A master jaw carries one top jaw of a power chuck and is moved radially by a wedge. Depths are from the chuck's face, radii from its axis, chuck open.

1. Guideway, open at 105 mm radius: neck 35 mm; head 58 mm wide, 21 to 36 mm deep; 32 mm channel to 38.3 mm; then a 20 mm pocket to 83 mm radius. Stroke marks on the face beside one neck run inward from 93.2 mm radius, the open mark.
2. Plunger, 124 mm in diameter, bearing from 32 to 58 mm deep, moving 16 mm back: T-groove 31 x 11 mm, neck 19.2 mm, lips bevelled 2 mm at the mouth, floor at 33 mm radius and 31 mm depth, leaning outward 13° rearward.
3. A fixed cover, 8 mm deep, reaches 36 mm radius.
4. Top jaw: 1.5 mm x 60° serration 1.5 mm ahead of the face, 14 mm slot; T-nut foot 20 x 7 mm, shoulders 9.5 mm deep.
5. Grip 28 kN, 20 mm ahead; wedge force 37 kN.
6. Grease enters through an M6 nipple at the outer end; chips about.
7. 4,500 a year.

Wedge and guideway both slide under load, so the jaw is a 20MnCr5 drop forging, milled, case hardened and ground. Forging saves much cutting on this stepped shape at 4,500 a year.

The neck is 34.96 mm wide and the flanges, outside the plunger, 14.96 mm high, for 0.04 mm of play. The hook is 30 mm wide and reaches 76 mm deep. Its lips bear over about 18 mm with the chuck open and 24 mm at full pull. Their roots have 1.5 mm radii, and the tip is bevelled to find the groove.

The top is stepped down out to 40 mm radius, 0.3 mm below the cover, so the jaw can travel 3.7 mm inward. The T-slot is blind at 35.5 mm radius, which keeps chips from the wedge.

Round reliefs beside the neck let the grinding wheel run out. Drillings lead grease from the nipple to both flange faces and to the hook.

CAD program (CadQuery, mm):

```python
"""Master jaw."""

from math import cos, radians, sin, tan
import cadquery as cq

PLAY = 0.04
COVER_Z = -8
MARK_X = 93.2
MARK_DEPTH = 0.3
CORE = {5: 4.2, 6: 5, 8: 6.8, 10: 8.5, 12: 10.2}
POINT = 118
JAW_W = 35
FLANGE_W = 56
WAY_FRONT = -21
WAY_BACK = -36
RIB_Z = -38
MASTER_IN, MASTER_OUT, FLANGE_BEVEL = 33, 104.5, 3
CORNER = 0.8  # chamfer on the jaws' outer corners
STEP_X, STEP_Z = 40, COVER_Z - 0.3  # the step runs close under the cover
ROOT_R = 1  # at the roots of the back rib and the T-slot's lips
UNDERCUT_R, UNDERCUT, UNDERCUT_SUNK = 2, 1.5, 0.1  # round grinding relief, so deep in neck and flange
UNDERCUT_Y, UNDERCUT_Z = (JAW_W - PLAY) / 2 - UNDERCUT + UNDERCUT_R, WAY_FRONT - PLAY / 2 - UNDERCUT_SUNK + UNDERCUT_R
UNDERCUT_TILT = 45  # it runs out up the neck
TOOTH, TOOTH_Z, CREST = 1.5, 1.5, 0.4  # serration 1.5 x 60 degrees
ROOT = TOOTH / 4 / tan(radians(30))
SLOT_W, TEE_W, TEE_TOP, TEE_FLOOR = 14, 21, -9.5, -17  # jaw slot 14 H7
INDEX_R = 0.5  # index line on the neck's side, read against the stroke marks
SLOT_END, SLOT_R, TEE_R = 35.5, 4.2, 10.2  # the T-slot is blind, and keeps chips from the wedge
NIPPLE_M, NIPPLE_Z, NIPPLE_DEPTH, NIPPLE_SINK_D, NIPPLE_SINK = 6, -28, 8, 16, 11
GREASE_X = 76
PLUG_M = 5
PLUG_DEPTH = 6.5
GREASE_D = CORE[PLUG_M]
FEED_D, FEED_Y = 2, 20.3  # feed holes through the flanges
TRACK_Y, TRACK_R, TRACK_DEPTH = 22, 4, 0.4  # grease grooves in the flanges
FRONT_TRACK, BACK_TRACK = (42, 94), (64, 94)
WEDGE = 13  # degrees from the axis
SLOPE = tan(radians(WEDGE))
HOOK_W, HOOK_T, HOOK_ROOT, HOOK_TIP = 30, 11, -31, -76
LEAD_IN = 1.5  # the hook's tip is bevelled on both faces to find its groove
LEAD_Z = HOOK_TIP + LEAD_IN / tan(radians(30))
WEB_W, WEB_ROOT_X, WEB_TIP_X, WEB_R = 16, 75, 58, 8
RELIEF_X, RELIEF_R, RIB_R = 64, 4.2, 2.5
LIP_UNDERCUT, LIP_Z, LIP_R = 2, -40, 1.5  # the ground lip faces run out into a relief and a root radius
WEDGE_FLOOR = cq.Plane((MASTER_IN, 0, HOOK_ROOT), xDir=(SLOPE, 0, -1), normal=(1, 0, SLOPE))
OUTLET_ALONG, OUTLET_Y, OUTLET_D, DUCT_R, DUCT_DEPTH = 24, 12, 2, 2, 1.6
OUTLET = WEDGE_FLOOR.toWorldCoords((OUTLET_ALONG, 0, 0))
GALLERY = cq.Vector(GREASE_X, 0, NIPPLE_Z) - OUTLET
SOFT_SLOT_Z = 6


def wedge_x(z, above=0):
    """Distance from the axis of a wedge face that lies so far above the groove's floor."""
    return MASTER_IN + (HOOK_ROOT - z) * SLOPE + above / cos(radians(WEDGE))


def drill_point(d):
    return d / 2 / tan(radians(POINT / 2))


def blind_hole(d, tip):
    return (
        cq.Workplane("XZ")
        .polyline([(0, 0), (0, -tip), (d / 2, drill_point(d) - tip), (d / 2, 0)])
        .close()
        .revolve(360, (0, 0, 0), (0, 1, 0))
    )


def bar(x0, x1, width, z0, z1):
    """A block along a jaw's centre line."""
    return cq.Workplane("XY", origin=(x0, 0, z0)).box(x1 - x0, width, z1 - z0, centered=(False, True, False))


def tooth_gaps(inner, outer):
    return [outer - k * TOOTH for k in range(int((outer - inner) / TOOTH) + 1)]


def serration(inner, outer):
    """The vee grooves of a serrated face that looks along +Z."""
    half = (ROOT + CREST) * tan(radians(30))
    grooves = cq.Workplane("XZ", origin=(0, JAW_W, 0))
    for x in tooth_gaps(inner, outer):
        grooves = grooves.polyline(
            [(x, TOOTH_Z - ROOT), (x + half, TOOTH_Z + CREST), (x - half, TOOTH_Z + CREST)]
        ).close()
    return grooves.extrude(2 * JAW_W)


def round_groove(length, r):
    bend = r * cos(radians(45))
    return (
        cq.Workplane("XY")
        .moveTo(-r, 0)
        .threePointArc((-bend, bend), (0, r))
        .lineTo(length, r)
        .threePointArc((length + bend, bend), (length + r, 0))
        .close()
        .revolve(360, (0, 0, 0), (1, 0, 0))
    )


def side_relief():
    """The room beside a hook's web, which leaves the hook a T and takes one of the plunger's lips."""
    lip, past = HOOK_T - PLAY, 2 * HOOK_TIP - LEAD_Z
    top = (wedge_x(HOOK_ROOT, lip - LIP_UNDERCUT), HOOK_ROOT)
    undercut = (wedge_x(RIB_Z, lip - LIP_UNDERCUT), RIB_Z)
    room = (
        cq.Workplane("XZ", origin=(0, -WEB_W / 2, 0))
        .polyline([
            top, undercut,
            (wedge_x(LIP_Z, lip), LIP_Z), (wedge_x(LEAD_Z, lip), LEAD_Z), (wedge_x(past, lip - 2 * LEAD_IN), past),
            (MASTER_OUT, past), (MASTER_OUT, RIB_Z), (RELIEF_X, RIB_Z), (RELIEF_X, HOOK_ROOT),
        ])
        .close()
        .extrude(FLANGE_W / 2)
    )
    middle = -WEB_W / 2 - FLANGE_W / 4
    for (x, z), r in (
        (top, RELIEF_R),
        (undercut, RELIEF_R),
        ((RELIEF_X, HOOK_ROOT), RELIEF_R),
        ((RELIEF_X, RIB_Z), RIB_R),
    ):
        room = room.edges(cq.selectors.NearestToPointSelector((x, middle, z))).fillet(r)
    return room.faces(">Y").edges().fillet(LIP_R)


def blind_slot(width, r, top, root_r=0):
    slot = bar(SLOT_END, SLOT_END + MASTER_OUT, width, TEE_FLOOR, top).edges("|Z").fillet(r)
    if root_r:
        slot = slot.faces(">Z").edges().fillet(root_r)
    return slot


front, back, side = WAY_FRONT - PLAY / 2, WAY_BACK + PLAY / 2, side_relief()

# Guide flanges and neck
flange = [
    (MASTER_OUT, (JAW_W - PLAY) / 2),
    (MASTER_OUT - FLANGE_BEVEL, FLANGE_W / 2 - CORNER),
    (MASTER_OUT - FLANGE_BEVEL - CORNER, FLANGE_W / 2),
    (MASTER_IN + FLANGE_BEVEL, FLANGE_W / 2),
    (MASTER_IN, (JAW_W - PLAY) / 2),
]
neck = bar(MASTER_IN, MASTER_OUT, JAW_W - PLAY, front, TOOTH_Z + CREST).edges("|Z and >X").chamfer(CORNER)
jaw = (
    cq.Workplane("XY", origin=(0, 0, back))
    .polyline(flange + [(x, -y) for x, y in reversed(flange)])
    .close()
    .extrude(front - back)
    .union(neck)
)
for way in (1, -1):
    jaw = jaw.cut(
        cq.Workplane("YZ")
        .center(
            way * (UNDERCUT_Y + UNDERCUT_R * sin(radians(UNDERCUT_TILT))),
            UNDERCUT_Z + UNDERCUT_R * cos(radians(UNDERCUT_TILT)),
        )
        .slot2D(4 * UNDERCUT_R, 2 * UNDERCUT_R, way * (90 - UNDERCUT_TILT))
        .extrude(MASTER_OUT)
    )

# Back rib and wedge hook
hook = (
    cq.Workplane("XZ", origin=(0, HOOK_W / 2, 0))
    .polyline([
        (MASTER_IN, HOOK_ROOT), (wedge_x(LEAD_Z), LEAD_Z), (wedge_x(HOOK_TIP, LEAD_IN), HOOK_TIP),
        (WEB_TIP_X, HOOK_TIP), (WEB_ROOT_X, RIB_Z), (MASTER_OUT, RIB_Z), (MASTER_OUT, HOOK_ROOT),
    ])
    .close()
    .extrude(HOOK_W)
    .edges(cq.selectors.NearestToPointSelector((WEB_ROOT_X, 0, RIB_Z)))
    .fillet(WEB_R)
)
rib_middle = (RELIEF_X - RELIEF_R + MASTER_OUT) / 2
jaw = (
    jaw.cut(bar(MASTER_IN, RELIEF_X - RELIEF_R, FLANGE_W, RIB_Z, HOOK_ROOT))
    .union(hook)
    .edges(
        cq.selectors.NearestToPointSelector((rib_middle, HOOK_W / 2, back))
        + cq.selectors.NearestToPointSelector((rib_middle, -HOOK_W / 2, back))
    )
    .fillet(ROOT_R)
    .cut(side)
    .cut(side.mirror("XZ", (0, 0, 0)))
)

# Step under the cover, T-slot, index line and serration
jaw = (
    jaw.cut(bar(MASTER_IN, STEP_X, JAW_W, STEP_Z, SOFT_SLOT_Z))
    .cut(blind_slot(SLOT_W, SLOT_R, SOFT_SLOT_Z))
    .cut(blind_slot(TEE_W, TEE_R, TEE_TOP, ROOT_R))
    .cut(
        cq.Workplane("XY")
        .center(MARK_X, (PLAY - JAW_W) / 2 + MARK_DEPTH - INDEX_R)
        .circle(INDEX_R)
        .extrude(SOFT_SLOT_Z)
    )
    .cut(serration(STEP_X, MASTER_OUT))
)

# Grease runs from the nipple to both faces of each flange
seat = MASTER_OUT - NIPPLE_SINK
nipple = cq.Plane((seat, 0, NIPPLE_Z), xDir=(0, 1, 0), normal=(1, 0, 0))
jaw = (
    jaw.cut(cq.Workplane(nipple).circle(NIPPLE_SINK_D / 2).extrude(NIPPLE_SINK))
    .cut(cq.Workplane(nipple).circle(NIPPLE_M / 2).extrude(-NIPPLE_DEPTH))
    .cut(blind_hole(CORE[NIPPLE_M], seat - GREASE_X + GREASE_D).val().moved(cq.Location(nipple)))
    .cut(
        cq.Workplane("XZ", origin=(GREASE_X, FLANGE_W / 2, NIPPLE_Z))
        .circle(GREASE_D / 2)
        .extrude(FLANGE_W)
    )
)
for way in (1, -1):
    jaw = jaw.cut(
        cq.Workplane("XZ", origin=(GREASE_X, way * FLANGE_W / 2, NIPPLE_Z))
        .circle(PLUG_M / 2)
        .extrude(way * PLUG_DEPTH)
    )
jaw = jaw.cut(
    cq.Workplane("XY", origin=(0, 0, HOOK_TIP))
    .pushPoints([(GREASE_X, FEED_Y), (GREASE_X, -FEED_Y)])
    .circle(FEED_D / 2)
    .extrude(-HOOK_TIP)
)
for (x0, x1), z in ((FRONT_TRACK, front + TRACK_R - TRACK_DEPTH), (BACK_TRACK, back - TRACK_R + TRACK_DEPTH)):
    for y in (TRACK_Y, -TRACK_Y):
        jaw = jaw.cut(round_groove(x1 - x0, TRACK_R).translate((x0, y, z)))

# It runs on to a duct across the hook's inner face, and through the hook to both lip faces
gallery_mouth = cq.Plane(OUTLET - GALLERY.normalized() * GREASE_D, xDir=(0, 1, 0), normal=GALLERY * -1)
duct_place = cq.Location(WEDGE_FLOOR) * cq.Location(
    (OUTLET_ALONG, -OUTLET_Y, DUCT_DEPTH - DUCT_R), (0, 0, 1), 90
)
jaw = (
    jaw.cut(blind_hole(GREASE_D, GALLERY.Length + GREASE_D).val().moved(cq.Location(gallery_mouth)))
    .cut(round_groove(2 * OUTLET_Y, DUCT_R).val().moved(duct_place))
    .cut(
        cq.Workplane(WEDGE_FLOOR)
        .pushPoints([(OUTLET_ALONG, OUTLET_Y), (OUTLET_ALONG, -OUTLET_Y)])
        .circle(OUTLET_D / 2)
        .extrude(HOOK_T)
    )
)

result = jaw
```
